**Job:** pass the drive from a toy car's motor shaft to the crown wheel on its rear axle, at a right angle and a reduction of 1.4.

**Distances are measured forward from the axle's centre line.**
- Crown wheel: nylon, 28 teeth, module 1, 20° pressure angle; both pitch cones meet at the datum.
- The differential's cage turns within a radius of 10.6 mm.
- A fixed frame stands 20.25 mm ahead, and 12.1 mm to each side of the shaft.
- Shaft: 4.75 mm cross axle with arms 1.83 mm wide, ending 12.2 mm from the datum. It must grip, yet push in by hand.
- Torque 49 N mm stalled; 413 rpm free.
- Little or no grease, household dust.
- 50,000 pieces a year.

A reduction of 1.4 against 28 teeth gives 20. Acetal suits a nylon mate with little grease, and moulding forms teeth and cross hole in one shot.

The teeth run from 11 to 15 mm, which leaves 0.4 mm to the cage. They are trimmed to a 10.8 mm radius, 1.3 mm inside the frame. At the middle of the face the pitch radius is 9.3 mm, so a stall loads the teeth with 49/9.3 = 5.3 N.

A hub of about 7.7 mm runs on to 19.9 mm. Its end faces the frame with 0.35 mm of play, so the pinion can't back out of mesh. The cross hole grips the axle over 5.2 mm with a 1.80 mm slot and flares at both ends to lead it in.

A recess 2 mm deep behind the teeth evens out the wall. The gate's mark is sunk 0.12 mm below the hub's end, where it can't rub.

The part in CadQuery (millimetres):

```python
"""Bevel pinion."""

import math
import cadquery as cq

HOLE_D = 4.9
GRIP, LEAD_IN = 2.6, 0.15  # half the parallel length of a hole, and the flare at its mouth
CROSS_ARM, CROSS_EASY = 1.8, 1.85  # one slot of a cross hole grips; the other lets the ring go oval, so that an axle slides with 20 to 30 N
DRAFT = 0.7
DIMPLE_D = 2
DIMPLE_DEPTH = 0.12
BUSH_D = 7.4
BEVEL_ANGLE = 20
MODULE = 1
BACKLASH = 0.16
CROWN_TEETH = 28
BEVEL_TEETH = 20
BEVEL_R = 10.8
BEVEL_FRONT = 11
BEVEL_BACK = 15
BEVEL_HUB = 19.9
BEVEL_GATE = (2.9, 45)


def polar(r, angle):
    return r * math.cos(angle), r * math.sin(angle)


def cross_outline(flare, z):
    end, arm, easy = (size / 2 + flare for size in (HOLE_D, CROSS_ARM, CROSS_EASY))
    points = [(end, -arm), (end, arm), (easy, arm), (easy, end), (-easy, end), (-easy, arm),
              (-end, arm), (-end, -arm), (-easy, -arm), (-easy, -end), (easy, -end), (easy, -arm)]
    return cq.Wire.makePolygon([cq.Vector(x, y, z) for x, y in points], close=True)


def cross_hole(low, grip_low, grip_high, high):
    """A hole for a cross axle along z: its slot along x grips between the two middle heights, and it flares toward the ends."""
    levels = [(low, LEAD_IN), (grip_low, 0), (grip_high, 0), (high, LEAD_IN)]
    return cq.Workplane(obj=cq.Solid.makeLoft([cross_outline(flare, z) for z, flare in levels], True))


def gate_pocket(gate, z):
    """The room that sinks a gate's mark below a face."""
    r, angle = gate
    return (
        cq.Workplane("XY", origin=(*polar(r, math.radians(angle)), z))
        .circle(DIMPLE_D / 2)
        .extrude(-DIMPLE_DEPTH)
    )


def gear_outline(z, teeth, root, base, tip, half_angle):
    """Teeth whose flank lies half_angle(r) from their middle, radial below the base circle; one tooth points along +x."""
    flank = [(r, half_angle(r)) for r in (base, 0.6 * base + 0.4 * tip, tip)]
    foot, step = flank[0][1], 2 * math.pi / teeth
    outline = cq.Workplane("XY", origin=(0, 0, z)).moveTo(*polar(root, -foot))
    for k in range(teeth):
        mid = k * step
        rising, falling = ([polar(r, mid + s * a) for r, a in flank] for s in (-1, 1))
        outline = (
            outline.lineTo(*rising[0])
            .threePointArc(rising[1], rising[2])
            .threePointArc(polar(tip, mid), falling[2])
            .threePointArc(falling[1], falling[0])
            .lineTo(*polar(root, mid + foot))
            .threePointArc(polar(root, mid + step / 2), polar(root, mid + step - foot))
        )
    return outline.close().val()


def bevel_teeth(teeth, mate, front, back):
    """The toothed cone of a bevel gear between two planes, its apex at the origin and its axis along +z."""
    cone, reach = math.atan2(teeth, mate), MODULE * math.hypot(teeth, mate) / 2
    base = math.asin(math.sin(cone) * math.cos(math.radians(BEVEL_ANGLE)))
    radii = [math.tan(a) for a in (cone - math.atan(1.2 * MODULE / reach), base, cone + math.atan(0.9 * MODULE / reach))]

    def involute(a):
        return (math.acos(min(math.cos(a) / math.cos(base), 1)) / math.sin(base)
                - math.acos(min(math.tan(base) / math.tan(a), 1)))

    def section(z):
        return gear_outline(
            z, teeth, *(z * r for r in radii),
            lambda r: (math.pi / 2 - BACKLASH / MODULE) / teeth + involute(cone) - involute(math.atan(r / z)),
        )

    return cq.Workplane(obj=cq.Solid.makeLoft([section(front), section(back)], True))


blank = cq.Workplane("XY").circle(BEVEL_R).extrude(BEVEL_HUB)
groove = (
    cq.Workplane("XY", origin=(0, 0, BEVEL_BACK - 2))
    .circle(6.6)
    .circle(BUSH_D / 2 + 0.1)
    .extrude(3)
)
hub = (
    cq.Workplane("XY", origin=(0, 0, BEVEL_BACK - 2.2))
    .circle(BUSH_D / 2 + 0.2)
    .extrude(BEVEL_HUB - BEVEL_BACK + 2.2, taper=DRAFT)
)

result = (
    bevel_teeth(BEVEL_TEETH, CROWN_TEETH, BEVEL_FRONT, BEVEL_BACK)
    .intersect(blank)
    .cut(groove)
    .union(hub)
    .cut(cross_hole(BEVEL_FRONT - 0.1, BEVEL_BACK - GRIP, BEVEL_BACK + GRIP, BEVEL_HUB + 0.1))
    .cut(gate_pocket(BEVEL_GATE, BEVEL_HUB))
)
```
